A small tracked robot needs a platform on which its owner mounts a controller, sensors and a load. Positions are in mm from the middle of the chassis, x along the tracks and y across.

- It rests on four pillars, 4.7 across flats and tapped M3, at x -63.5 and 19.5, y ±29.
- Usable area: at least 120 x 80.
- It must stay within the chassis outline, x ±86 and y ±85.
- Payload: 5 kg (49 N), normally spread out; it must survive all of it being set down at one end.
- The owner's boards differ, so M3 fixings are wanted in several places.
- Indoor use, handled by pupils, so no sharp corners.
- 2,000 a year.

A flat plate does this job: 2 mm 5052-H32 sheet, laser-cut, tumbled to take off the edges, and anodised. It measures 134 x 88 mm with 3 mm corner radii, which covers the area asked for with some margin.

The plate reaches from x -74 to 60, so its longer free end stands 40.5 mm beyond the pillars. If the whole payload is set down on that edge, the section through the pillar holes sees 49 N x 40.5 mm / 54 mm³ = 37 MPa, far below the alloy's yield of about 195 MPa. No folded edge or rib is needed, and the underside stays flat.

Four 3.4 mm holes fit over the pillars. Twelve more of 3.2 mm take the owner's M3 screws; six of them form a regular grid of 18 x 14.5 mm towards the longer free end, and the others are spread over the rest of the plate.

The part in build123d (millimetres):

```python
"""Deck."""

from build123d import *

SHEET = 2                           # thickness of the plate
M3_CLEAR = 3.4
SPARE_HOLE = 3.2                    # holes for the owner's M3 screws
POST_X = (-63.5, 19.5)
POST_Y = 29
POSTS = [(x, y) for x in POST_X for y in (-POST_Y, POST_Y)]
DECK_L, DECK_W, DECK_X, DECK_CORNER = 134, 88, -7, 3
DECK_HOLES = [(-56, 27), (-41.5, 30), (-9, 21), (-52, -27), (-41.5, -29), (-24.5, -29)]
DECK_GRID_X, DECK_GRID = 26, (18, 14.5, 3, 2)

with BuildPart() as deck:
    with BuildSketch():
        with Locations((DECK_X, 0)):
            RectangleRounded(DECK_L, DECK_W, DECK_CORNER)
        with Locations(*POSTS):
            Circle(M3_CLEAR / 2, mode=Mode.SUBTRACT)
        with Locations(*DECK_HOLES):
            Circle(SPARE_HOLE / 2, mode=Mode.SUBTRACT)
        with Locations((DECK_GRID_X, 0)), GridLocations(*DECK_GRID):
            Circle(SPARE_HOLE / 2, mode=Mode.SUBTRACT)
    extrude(amount=SHEET)

result = deck.part
```
